- Removable left wing of a thrown, twin-motor unmanned aircraft.
- Datum: x outward from the root joint, y aft from the root's leading edge, z up from the flat underside, in mm.
- Root cap: takes a flat-bottomed section, 238 chord, 28.9 deep, from x = 3.
- Root plug, on the cap: flange 39.1 x 12.5, centred at y = 112, z = 13. Its leads run out to the motor's speed controller and the aileron's servo.
- Main tubes at y = 70, z = 13: 18 diameter to x = 323, then 15.8 to x = 693. Rear tubes at y = 150, z = 9: 10 to x = 223, then 7.8 to x = 443. A 4 thick cover closes the underside over them.
- Motor cup: 58 diameter, axis x = 186, z = 8, from y = -54 to -10; thrust 28 N. A separate cowl closes the nacelle from below.
- Aileron: x = 451 to 701, hinge axis y = 190, z = 6.5, 22° up and 28° down. Its 12 g servo has its output at x = 580, y = 133.
- Tip: within x = 978, for a span of 2,240.
- Lift: 90 N, centred at x = 418. Lands on grass.
- 3,000 a year.

The tubes carry the bending as far as x = 693. Beyond that the foam carries the tip's share alone; elsewhere it only has to hold its shape, stay light and forgive knocks. Steam-moulded EPO bead foam suits that.

Tube channels, cable duct, servo pocket and motor seat all open to the underside, so the lower mould half forms them without slides. Only the hinge holes are drilled.

The main tubes lie where the section is deepest, about 29 mm, which leaves some 7 mm of foam above them. Beside the tubes, rows of hollows with 6 mm ribs lighten the panel under a top skin of about 5 mm, which thins with the wing's taper to 3.4 mm at the outboard end of the last hollows.

The top of the motor's nacelle is moulded on, which saves a joint in the airflow. The aileron's bay is bevelled by half the throw plus 1°, with the same on the aileron, so neither end of travel binds. The outer 274 mm sweeps back and rises 40 mm.

The part in CadQuery (millimetres):

```python
"""Left wing, in the aircraft's coordinates: the brief's datum lies at x = 142, y = 0, z = 94."""

import math
import cadquery as cq

HALF_SPAN = 1120
DRAFT = 1
GLUE = 0.05  # bond line
WING_Z, CHORD, DEPTH, EDGE = 94, 238, 28, 3  # EDGE: thickness of trailing edges
SECTION_TOP = [(1, 0), (0.9, 0.24), (0.8, 0.446), (0.7, 0.628), (0.6, 0.782), (0.5, 0.9), (0.4, 0.974), (0.3, 1), (0.2, 0.971), (0.1, 0.82), (0.05, 0.675), (0.0125, 0.466)]  # Clark Y
SECTION_NOSE = [(0, 0.3), (0.0125, 0.15), (0.04, 0.06), (0.08, 0.012), (0.12, 0)]
ROOT_X = 142
RIB_WEB = 3
WING = [(ROOT_X + RIB_WEB, 0, CHORD, WING_Z, DEPTH), (590, 0, CHORD, WING_Z, DEPTH), (846, 0, 214, WING_Z, 25)]
WING_TIP = [WING[-1], (880, 1, 213, 95, 25), (915, 6, 213, 99, 24), (950, 18, 214, 104, 23), (990, 35, 215, 110, 21), (1030, 52, 216, 116, 19), (1070, 69, 218, 122, 17), (1104, 83, 219, 127, 16)]
WING_END = [WING_TIP[-1], (1112, 88, 218, 129, 14), (1117, 95, 214, 131, 11), (HALF_SPAN, 108, 204, 134, 6)]
HINGE_Y, AILERON_X, FLAP_X = 190, (593, 843), (213, 449)
AILERON_Z, AILERON_UP, AILERON_DOWN = WING_Z + 6.5, 22, 28
AILERON_HINGES, AILERON_HORN_X = (615, 695, 800), 722
GROOVE_W, GROOVE_D, END_GAP = 2.5, 1.5, 1.5
SKIN_T = 4  # spar cover
SPAR_COVER = [(151.5, 28), (695, 28), (760, 54), (840, 54), (840, 88), (760, 88), (760, 162), (588, 162), (588, 188), (151.5, 188)]
BAYS = [(5, (31, 114), (57, 117.5)), (5, (83, 117.5), (141, 113)), (4, (160, 110), (183, 106))]  # rows of hollows between the ribs: how many, and (y, z) at the front and back of the roof
NACELLE_HOLLOWS = [(28, 31, 57, 135), (18, 83, 104, 129)]  # half width, from y, to y, roof
BAY_X, BAY_PITCH, BAY_RIB = 191, 99, 6
# y, z, sleeve and carbon tube sizes, then the x at which each tube ends
MAIN_SPAR = (70, WING_Z + SKIN_T + 9, 18, 16, 465, 835)
REAR_SPAR = (150, WING_Z + SKIN_T + 5, 10, 8, 365, 585)
TUBE_PLAY = 0.2
PLUG_Y, PLUG_Z = 112, 107
PLUG_FLANGE = (39.1, 12.5)
DUCT_W, DUCT_Z = 16, 111  # cable duct in the wing
MOTOR_X, MOTOR_Z = 328, 102
NACELLE = [(-54, 36, 137), (-35, 44, 142), (0, 50, 147), (35, 48, 148), (70, 41, 146), (105, 30, 138), (135, 18, 127), (158, 7, 110)]  # y, half width, top
NACELLE_FULL = 2.2
CUP_D, CUP_DEPTH, CUP_RIM, CUP_FLOOR = 58, 43, (64, 2), 2.5  # motor mount
CUP_KEY_T = 2.4
CUP_BOSS = (8, 7)
CROSS_R = 22
SERVO_L, SERVO_W, SERVO_EARS, SERVO_EAR_T = 22.8, 12.2, 32.3, 2.5  # 12 g class
SERVO_DOWN = 15.9
SERVO_AXIS = 6.1
ARM_R = 17
ARM_Z = 14.25
HORN_DROP = 13
LINK_L = 57
HINGE_D, HINGE_LEG, HINGE_GAP = 3.2, 13, 0.4  # 1/8 inch hinge points


def block(x0, x1, y0, y1, z0, z1):
    return cq.Workplane("XY", origin=(x0, y0, z0)).box(x1 - x0, y1 - y0, z1 - z0, centered=False)


def upright(outline, z0, z1):
    return cq.Workplane("XY", origin=(0, 0, z0)).polyline(outline).close().extrude(z1 - z0)


def sideways(outline, x0, x1):
    """An outline of (y, z), drawn along x."""
    return cq.Workplane("YZ", origin=(x0, 0, 0)).polyline(outline).close().extrude(x1 - x0)


def faired(rows, count):
    """Rows at even steps, on curves that pass through the given ones and never overshoot them."""
    steps = [math.hypot(b[0] - a[0], max(abs(v - u) for u, v in zip(a[1:], b[1:]))) for a, b in zip(rows, rows[1:])]
    rates = [[(v - u) / h for u, v in zip(a, b)] for a, b, h in zip(rows, rows[1:], steps)]
    slopes = [rates[0], *([2 * p * q / (p + q) if p * q > 0 else 0 for p, q in zip(a, b)] for a, b in zip(rates, rates[1:])), rates[-1]]
    out = []
    for i in range(count):
        s, k = i * sum(steps) / (count - 1), 0
        while k < len(steps) - 1 and s > steps[k]:
            s, k = s - steps[k], k + 1
        t, h = s / steps[k], steps[k]
        out.append([(1 + 2 * t) * (1 - t) ** 2 * a + t * (1 - t) ** 2 * h * p + t * t * (3 - 2 * t) * b + t * t * (t - 1) * h * q for a, b, p, q in zip(rows[k], rows[k + 1], slopes[k], slopes[k + 1])])
    return out


def oval_point(half, high, full, degrees):
    c, s = math.cos(math.radians(degrees)), math.sin(math.radians(degrees))
    reach = (abs(c) ** full + abs(s) ** full) ** (-1 / full)
    return -half * reach * c, high * reach * s


def hump(rows, x, z, full):
    """A smooth half body that stands on height z, through rows of y, half width and height."""
    arches = []
    for y, half, high in faired(rows, 14):
        points = [oval_point(half, high, full, a) for a in range(0, 181, 15)]
        arches.append(cq.Workplane("XZ", origin=(x, y, z)).spline(points, parameters=list(range(13))).close().val())
    return cq.Solid.makeLoft(arches)


def aerofoil(x, front, back, under, depth):
    """The flat-bottomed wing section across x."""
    curve = [(front + f * (back - front), under + h * depth + f * EDGE) for f, h in SECTION_TOP]
    curve += [(front + f * (back - front), under + h * depth) for f, h in SECTION_NOSE]
    knots = [-math.sqrt(f) for f, _ in SECTION_TOP] + [math.sqrt(f) for f, _ in SECTION_NOSE]
    return cq.Workplane("YZ", origin=(x, 0, 0)).spline(curve, parameters=knots).lineTo(back, under).close().val()


def wing_skin():
    """The left wing, solid, with its upturned tip and the top of the nacelle."""
    return (
        cq.Workplane(obj=cq.Solid.makeLoft([aerofoil(*row) for row in WING], True))
        .union(cq.Workplane(obj=cq.Solid.makeLoft([aerofoil(*row) for row in WING_TIP])))
        .union(cq.Workplane(obj=cq.Solid.makeLoft([aerofoil(*row) for row in WING_END], True)))
        .union(cq.Workplane(obj=hump([(y, half, top - MOTOR_Z) for y, half, top in NACELLE], MOTOR_X, MOTOR_Z, NACELLE_FULL)))
    )


def servo_pocket(below, over_hub=4.5):
    """Room for a servo that lies on its side, reaching so far below its axis, and for its arm's hub and swing."""
    x, z = AILERON_HORN_X, WING_Z + SKIN_T + SERVO_W / 2
    horn_pin_z = WING_Z + 1 - HORN_DROP
    y = HINGE_Y - math.sqrt(LINK_L**2 - (z - ARM_R - horn_pin_z) ** 2)
    ear = (SERVO_EARS - SERVO_L) / 2 + 0.3
    near, far, top = SERVO_AXIS, SERVO_AXIS - SERVO_L, ARM_Z - 3
    outline = [(far, -SERVO_DOWN), (near + ear, -SERVO_DOWN), (near + ear, SERVO_EAR_T), (near, SERVO_EAR_T), (near, top), (far, top), (far, SERVO_EAR_T), (far - ear, SERVO_EAR_T), (far - ear, -1), (far, -1)]
    case = upright([(x + up - ARM_Z, y - along) for along, up in outline], z - below, z + SERVO_W / 2)
    hub = block(x - 3, x + 3, y - 5, y + 5, z - 5, z + over_hub)
    swing = block(x - 3, x + 3, y - 13, y + 13, z - 30, z)
    return [case, hub, swing]


def behind_hinge(x0, x1):
    """All that lies behind the bevel of the fixed surface."""
    above, below = (40 * math.tan(math.radians(throw / 2 + 1)) for throw in (AILERON_UP, AILERON_DOWN))
    outline = [(-HINGE_GAP, 0), (-HINGE_GAP - above, 40), (90, 40), (90, -40), (-HINGE_GAP - below, -40)]
    return sideways([(HINGE_Y + y, AILERON_Z + z) for y, z in outline], x0, x1)


def hinge_holes():
    return (
        cq.Workplane("XZ", origin=(0, HINGE_Y + 1, AILERON_Z))
        .pushPoints([(x, 0) for x in AILERON_HINGES])
        .circle(HINGE_D / 2 + GLUE)
        .extrude(HINGE_LEG + 2)
    )


def cup_seat():
    """Room for a motor mount and for the air behind it."""
    taper, front = math.tan(math.radians(DRAFT)), CUP_DEPTH - CUP_RIM[1]
    floor_y = NACELLE[0][0] + front
    back_r, front_r = CUP_D / 2 + GLUE - (front + CUP_FLOOR) * taper, CUP_D / 2 + GLUE + 2 * taper
    mount = cq.Workplane("XZ", origin=(MOTOR_X, floor_y, MOTOR_Z))  # z forward, from the cup's floor
    return [
        cq.Workplane("XY", origin=(MOTOR_X, floor_y, MOTOR_Z))
        .polyline([(0, CUP_FLOOR), (back_r, CUP_FLOOR), (front_r, -front - 2), (0, -front - 2)])
        .close()
        .revolve(360, (0, 0, 0), (0, 1, 0)),
        mount.workplane(offset=-CUP_FLOOR).rect(CUP_RIM[0], CUP_KEY_T).extrude(CUP_FLOOR + front + 2),
        mount.workplane(offset=-CUP_BOSS[1] - 4).circle(CROSS_R + (CUP_BOSS[0] + 1) / 2).extrude(CUP_BOSS[1] + 4),
    ]


def channel(d, y, z, x0, x1):
    """A round-topped channel along x that opens downward."""
    width = d + 2 * GLUE
    return cq.Workplane("YZ", origin=(x0, y, z - 15)).slot2D(30 + width, width, 90).extrude(x1 - x0)


def wing_pockets():
    """All that opens to the left wing's underside."""
    under, root = WING_Z - 10, ROOT_X - 40
    return [
        upright(SPAR_COVER, under, WING_Z + SKIN_T),
        *(channel(d, y, z, root, x1 + 0.5) for y, z, sleeve, tube, sleeve_end, end in (MAIN_SPAR, REAR_SPAR) for d, x1 in ((sleeve, sleeve_end), (tube - TUBE_PLAY, end))),
        block(root, AILERON_HORN_X - ARM_Z, PLUG_Y - DUCT_W / 2, PLUG_Y + DUCT_W / 2 + 4, under, DUCT_Z),
        block(root, ROOT_X + 45, PLUG_Y - PLUG_FLANGE[0] / 2 - 0.5, PLUG_Y + PLUG_FLANGE[0] / 2 + 0.5, under, PLUG_Z + PLUG_FLANGE[1] / 2 + 0.5),
        *(sideways([*roof, (roof[1][0], under), (roof[0][0], under)], BAY_X + k * BAY_PITCH, BAY_X + (k + 1) * BAY_PITCH - BAY_RIB) for count, *roof in BAYS for k in range(count)),
        *(block(MOTOR_X - half, MOTOR_X + half, y0, y1, under, roof) for half, y0, y1, roof in NACELLE_HOLLOWS),
        *servo_pocket(20),
        *cup_seat(),
    ]


def flap_groove():
    """Outline of the flap, which is left uncut."""
    flap_chord = CHORD - HINGE_Y
    hinge_top = WING_Z + SECTION_TOP[2][1] * DEPTH + SECTION_TOP[2][0] * EDGE
    flap_top = cq.Plane(origin=(sum(FLAP_X) / 2, HINGE_Y, hinge_top), xDir=(1, 0, 0), normal=(0, hinge_top - WING_Z - EDGE, flap_chord))
    outer, inner = (FLAP_X[1] - FLAP_X[0] + GROOVE_W) / 2, (FLAP_X[1] - FLAP_X[0] - GROOVE_W) / 2
    back = flap_chord + 5
    return (
        cq.Workplane(flap_top)
        .workplane(offset=-GROOVE_D)
        .polyline([(-outer, 0), (outer, 0), (outer, back), (inner, back), (inner, GROOVE_W), (-inner, GROOVE_W), (-inner, back), (-outer, back)])
        .close()
        .extrude(3 * GROOVE_D)
    )


def wing():
    panel = wing_skin().cut(behind_hinge(AILERON_X[0] - END_GAP, AILERON_X[1] + END_GAP)).cut(flap_groove())
    for pocket in wing_pockets():
        panel = panel.cut(pocket)
    return panel.cut(hinge_holes())


result = wing()
```
